Please draw the strain relief for two flat, high-flex leads inside a robot's wrist. Beyond it they wind and unwind with each wrist movement. Tugs of about 10 N must end here and not at the motor plugs.

The leads lie flat on a 2 mm plastic tab, parallel to its centre line. Both are 2.2 mm thick. One is 10 wide, with its middle 6 mm to one side of the centre line; the other is 6 wide, 7 mm to the other side. The tab is 42 wide and has two clearance holes, 16 mm either side of the centre line, over M4 threads in an aluminium cover. There is 14 mm free above the tab.

The leads' jackets are soft and must not be nicked or crushed, however hard the screws are driven. We need 200 a year, and the leads will be renewed in service.

The risk is a fitter who overtightens, so the squeeze is built into the shape. The part is a bar, 9 x 42 and 6 mm high, with two grooves across its underside. They are 2.0 mm deep for leads of 2.2. When the bar lands on the tab it has pressed each lead by 0.2 mm, about 9%, and more torque on the screws adds almost nothing.

Both grooves are 10.6 wide, with their middles 6 mm off the centre line. The 10 mm lead has 0.3 mm a side in its groove and the 6 mm lead has 1.3 and 3.3, so neither is pinched at its edges. Solid lands stay between and beside them to meet the tab. Above the grooves 4 mm of material is left to bridge them, and 3.5 under the letters on top.

The grooves are alike because the bar's outline and holes are symmetrical, so a fitter can turn it end for end. Were each groove cut to its own lead, the narrow one, 6.6 wide, would then come over the 10 mm lead, and the lands would crush 2.7 mm of it at one edge and 0.7 mm at the other. As it is, each groove takes either lead, and a land of 1.4 mm stays between them. Upside down the bar would still crush both leads, so the word TOP is sunk 0.5 mm into its upper face.

Two 4.5 mm holes at ±16 mm take the M4 screws, and undoing these frees both leads. PA12 is kinder to a soft jacket than a metal edge, and printing it needs no mould for 200 pieces a year. But printed PA12 is only good to about ±0.3 mm, which is more than the whole squeeze of 0.2: a lead could lie loose and pass its tugs on to the plug, or be pressed by 0.5. So the grooves are printed 2.5 deep in a bar 6.5 high, and the underside is then milled until they measure 2.0 ±0.05, which presses a lead of 2.2 by 0.15 to 0.25. The model below is the milled bar, 6 high.

CAD program (CadQuery, mm):

```python
"""Lead clamp. Its underside is on z = 0, the tab's centre line is y = 0, and the bar's middle is at x = 30.

Both grooves are cut for the wider lead, so that each takes either lead and the bar may be turned end for end.
The milled bar is drawn; it is printed with 0.5 more on its underside.
"""

import cadquery as cq

CLEAR = {3: 3.4, 4: 4.5, 5: 5.5, 6: 6.6, 8: 9, 10: 11, 12: 13.5, 16: 17.5}
LEAD_T = 2.2
LEAD_WIDTH, LEAD_ACROSS = 10, 6        # the power lead's width, and how far its middle lies from the tab's centre line
LEAD_BAR, LEAD_BAR_X, LEAD_BAR_SCREWS, LEAD_GRIP = (9, 42, 6), 30, 32, 0.2
# The word TOP, read along the bar: each stroke's middle, width and height
TOP_MARK, MARK_DEPTH = [(-6, 2, 4, 1), (-6, 0, 1, 5),                                       # T
                        (-1.5, 0, 1, 5), (1.5, 0, 1, 5), (0, 2, 4, 1), (0, -2, 4, 1),       # O
                        (4.5, 0, 1, 5), (6, 2, 4, 1), (6, 0, 4, 1), (7.5, 1, 1, 3)], 0.5    # P

BAR_SCREWS = [(0, s * LEAD_BAR_SCREWS / 2) for s in (-1, 1)]

bar = (
    cq.Workplane("XY", origin=(LEAD_BAR_X, 0, 0))
    .rect(*LEAD_BAR[:2])
    .extrude(LEAD_BAR[2])
    .edges("|Z")
    .fillet(3)
    .pushPoints([(0, side * LEAD_ACROSS) for side in (-1, 1)])
    .rect(LEAD_BAR[0], LEAD_WIDTH + 0.6)
    .cutBlind(LEAD_T - LEAD_GRIP)
    .pushPoints(BAR_SCREWS)
    .circle(CLEAR[4] / 2)
    .cutThruAll()
)

mark_plane = cq.Plane(origin=(LEAD_BAR_X, 0, LEAD_BAR[2]), xDir=(0, 1, 0), normal=(0, 0, 1))
for u, v, w, h in TOP_MARK:
    bar = bar.cut(cq.Workplane(mark_plane).center(u, v).rect(w, h).extrude(-MARK_DEPTH))

result = bar
```
